- Function: one sheet of a servo motor's stator stack, about 50 mm long in all. Peak torque of the stack is 2.69 N m.
- Rotor: eight poles, 24.8 mm over its magnets and 25.2 mm over its wrap, up to 8,000 rpm. Each magnet is 7.8 mm wide and puts about 1.0 T into the gap.
- Windings: nine coils, one to a tooth, each 70 turns of 0.425 mm wire, laid by a needle from inside the bore.
- Housing: aluminium seat 50 H6 with a wall as thin as 1.2 mm; it must grip the stack. A 2.5 mm dowel reaches in to 23.4 mm radius, behind the first tooth.
- Insulating end pieces locate by 1.5 mm pins at 22.4 mm radius, 120 and 240 degrees from the first tooth.
- Quantity: 1,430,000 a year.

Eight poles at 8,000 rpm give 533 Hz, so the sheet is thin, low-loss M270-35A at 0.35 mm. A progressive die is the only sensible tool for 1.4 million a year.

The bore is 26 mm, 0.4 mm clear of the rotor's wrap. A tooth collects the flux of about one magnet: 1.0 T × 7.8 / 4.6 mm gives 1.7 T, near the steel's limit, so 4.6 mm is as slim as I go. The yoke carries half of that flux in about 2.8 mm, at 1.4 T. What remains is slot, and it goes to copper. The slot mouths are 2.2 mm wide to let the needle through.

The rim is ground on the welded stack to 50.075 mm, because the thin housing bears only a light shrink fit. A 2.6 mm notch behind the first tooth takes the dowel. Three small grooves keep the weld seams below the rim, and two 1.6 mm holes take the pins.

CAD program (CadQuery, mm):

```python
"""Stator lamination. The rim is ground on the welded stack, since the housing's wall under its grooves bears only a light shrink fit."""

import math
import cadquery as cq

SLOTS = 9
LAMINATION_T = 0.35
STATOR_D, STATOR_BORE, SHRINK = 50, 26, 0.075
NOTCH_W = 2.6
NOTCH_AT = 23.3
TOOTH_W = 4.6
SHOE_AT = 14.2
TIP_AT = 13.8
SLOT_MOUTH = 2.2
YOKE_AT, YOKE_FLAT, SLOT_R = 21.5, 5.6, 0.5
STACK_HOLE, STACK_HOLE_R, STACK_HOLE_TURNS, WELD_GROOVE_R = 1.6, 22.4, (120, 240), 0.6
PITCH = 360 / SLOTS


def polar(radius, degrees):
    return radius * math.cos(math.radians(degrees)), radius * math.sin(math.radians(degrees))


def slot_corners():
    """A slot about +x, from one tooth's tip round to the next: shoe, flank, yoke."""
    half = [(TIP_AT, -SLOT_MOUTH / 2)]
    for u, v in ((SHOE_AT, TOOTH_W / 2), (YOKE_AT, TOOTH_W / 2), (YOKE_AT, YOKE_FLAT)):
        half.append(polar(math.hypot(u, v), math.degrees(math.atan2(v, u)) - PITCH / 2))
    return half + [(x, -y) for x, y in reversed(half)]


def slotted_ring(outside, bore, mouth):
    """The yoke with its nine teeth, the first on +x."""
    slot = (
        cq.Workplane("XY")
        .polyline(slot_corners())
        .close()
        .extrude(LAMINATION_T)
        .edges("|Z")
        .filter(lambda e: e.Center().x > TIP_AT + 0.01)
        .fillet(SLOT_R)
        .union(cq.Workplane("XY").center(TIP_AT - 0.5, 0).rect(3, mouth).extrude(LAMINATION_T))
    )
    ring = cq.Workplane("XY").circle(outside / 2).circle(bore / 2).extrude(LAMINATION_T)
    for i in range(SLOTS):
        ring = ring.cut(slot.rotate((0, 0, 0), (0, 0, 1), (i + 0.5) * PITCH))
    return ring


def stack_holes():
    return [polar(STACK_HOLE_R, a) for a in STACK_HOLE_TURNS]


stock = 0

notch = (
    cq.Workplane("XY")
    .center(STATOR_D / 2, 0)
    .rect(STATOR_D - 2 * NOTCH_AT, NOTCH_W)
    .extrude(LAMINATION_T)
    .edges("|Z")
    .fillet(0.2)
)

lamination = (
    slotted_ring(STATOR_D + SHRINK + 2 * stock, STATOR_BORE, SLOT_MOUTH)
    .pushPoints(stack_holes())
    .circle(STACK_HOLE / 2)  # stacking pins, then the formers' pins
    .cutBlind(LAMINATION_T)
    .cut(notch)
    .polarArray(STATOR_D / 2, PITCH, 360, 3)
    .circle(WELD_GROOVE_R)  # the laser seams lie in these
    .cutBlind(LAMINATION_T)
)

result = lamination
```
